- Clamps a camera window against its O-ring, from inside the pod.
- Window: glass disc 78 across, 4 thick; for the thermal camera, an aluminium bezel of the same size that holds a germanium window 46 across. Once seated, the back of either lies level with the wall round it.
- The wall has six M3 threads on an 87 circle, 6.5 deep.
- The O-ring, 74 x 2, pushes back along its whole length, roughly 240 to 480 N in all. The glass must be pressed evenly or it cracks.
- The camera looks through a 72 opening, which has to stay clear, and must not see bright metal.
- Screw bosses in the pod leave a radius of 50 round the axis.
- Dry, sheltered, up to about 55 °C.
- 400 a year, two in each robot.

Even pressure on glass calls for a closed, flat ring rather than separate clips. It is 96 outside and 72 inside, so it bears on the outer 3 mm of the glass all round, directly behind the O-ring, and leaves the opening clear. Outside, it stands 2 mm within the room that the bosses leave.

Six 3.4 holes on the 87 circle put a screw every 46 mm of arc. The seal's push of up to 480 N makes 80 N a screw, a light load for M3. When tightened, the ring lands on the wall as well as on the glass, so the screws cannot over-press the window.

A flat ring 2 mm thick is a plain laser job in 5052 sheet, with no second operation on its shape. Tumbling removes the burrs that would otherwise touch the glass, and matt black paint keeps reflections out of the picture.

The part in OpenSCAD (millimetres):

```openscad
// Window ring.

$fn = 96;

CLEAR_3 = 3.4;
WINDOW_D = 72;
WINDOW_RING_T = 2;

eps = 0.01;

// Places children at even steps on a circle.
module ring(radius, count, start = 0) {
    for (k = [0 : count - 1])
        rotate([0, 0, start + k * 360 / count])
            translate([radius, 0, 0])
                children();
}

module window_ring() {
    difference() {
        cylinder(h = WINDOW_RING_T, r = 48, $fn = 192);
        translate([0, 0, -eps])
            cylinder(h = WINDOW_RING_T + 2 * eps, d = WINDOW_D, $fn = 192);
        translate([0, 0, -eps])
            ring(43.5, 6, 90)
                cylinder(h = WINDOW_RING_T + 2 * eps, d = CLEAR_3);
    }
}

window_ring();
```
